This cover closes the open rear of the fixed column on a desktop laser marker. It comes off twice a year, when the lift is greased. The column is a channel 74 wide and 291 high; its side walls end in two flat rear faces, each 6 wide and 62 apart. The lift travels inside, as close as 0.45 mm in front of those faces, and must not touch the cover even when somebody pushes on it with 40 N. The head's saddle overhangs the cover and comes down to 2 mm above the column's rim. The machine stands open on a shop counter, in rooms up to 30 °C. Plan on 2,000 a year.

A flat lid without bends is quickest cut by laser, here from 5052-H32 sheet. It has the column's own outline, 74 x 291, so it rests on both walls over their full length and ends level with the rim, clear of the saddle.

The push sets the thickness. A strip 62 wide across the 62 gap, 2 mm thick, bends by 40 x 62³/(48 x 70,000 x 41) = 0.07 mm, well inside the 0.45 available. At 1 mm it would bend eight times as much, which by this cautious sum uses up the gap.

Six M2.5 screws hold it, three in each wall at a pitch of 138. Their 2.9 holes lie 34 from the middle, over the centre of each wall, so 1.75 of metal remains on both sides of the thread.

The model, in build123d:

```python
"""Column back."""

from typing import NamedTuple
from build123d import *

FOOT_H = 3
BASE_T = 6
BASE_TOP = FOOT_H + BASE_T
COLUMN_W = 74
COLUMN_H = 291
COLUMN_SIDE = 6
BACK_T = 2
COLUMN_IN = COLUMN_W / 2 - COLUMN_SIDE
COLUMN_WALL_X = COLUMN_IN + COLUMN_SIDE / 2
BACK_SCREW_Z, BACK_SCREW_PITCH, BACK_SCREW_ROWS = 5.5, 138, 3
LEAD_IN = 0.5
CLEARANCE = {2: 2.2, 2.5: 2.9, 3: 3.4, 4: 4.5, 5: 5.5}
COUNTERBORE = {2.5: 5, 3: 6, 4: 7.5, 5: 9.5}
SUNK_HEAD = 2.24  # x d
SUNK = "ISO10642"
DOME = "ISO7380"
RIGHT = (1, 0, 0)
REAR = (0, 1, 0)
SIDES = (-1, 1)
ABOVE = (Align.CENTER, Align.CENTER, Align.MIN)
BELOW = (Align.CENTER, Align.CENTER, Align.MAX)


def facing(point, way, x_way=None):
    """A place whose z axis points the given way."""
    return Plane(point, x_dir=x_way or (REAR if way[0] else RIGHT), z_dir=way).location


COLUMN = Pos(0, 0, BASE_TOP)


class Screws(NamedTuple):
    standard: str
    d: float
    length: float
    seats: list
    spare: float = 2  # in a blind hole, the pitches that the tap runs past the tip, and the drill past the tap


def seats(place, way, points):
    """Screw seats at points of a place, with the heads looking one way."""
    return [place * facing(point, way) for point in points]


BACK_SCREWS = Screws(DOME, 2.5, 6, seats(COLUMN, REAR, [(side * COLUMN_WALL_X, 0, BACK_SCREW_Z + row * BACK_SCREW_PITCH) for side in SIDES for row in range(BACK_SCREW_ROWS)]))


def within(place, spots):
    """Places of the product, as the piece that stands at place sees them."""
    return Locations(*[place.inverse() * spot for spot in spots])


def round_bar(d, z0, z1, mode=Mode.ADD):
    """A cylinder on the z axis."""
    with Locations((0, 0, z0)):
        Cylinder(d / 2, z1 - z0, align=ABOVE, mode=mode)


def bore(d, z0, z1):
    round_bar(d, z0, z1, Mode.SUBTRACT)


def lead_in(d, z, size=LEAD_IN):
    """A chamfer at the upper mouth of a bore."""
    with Locations((0, 0, z)):
        Cone(d / 2, d / 2 + size, size, align=BELOW, mode=Mode.SUBTRACT)


def clearance_holes(screws, place, depth, counterbore=0):
    """Holes that the screws pass, with their countersinks or counterbores."""
    with within(place, screws.seats):
        bore(CLEARANCE[screws.d], -depth, 0)
        if screws.standard == SUNK:
            lead_in(screws.d, 0, (SUNK_HEAD - 1) * screws.d / 2)
        if counterbore:
            bore(COUNTERBORE[screws.d], 0, counterbore)


with BuildPart() as back:
    with BuildSketch(Plane.XZ):
        Rectangle(COLUMN_W, COLUMN_H, align=(Align.CENTER, Align.MIN))
    extrude(amount=BACK_T)
    clearance_holes(BACK_SCREWS, COLUMN, BACK_T)

result = back.part
```
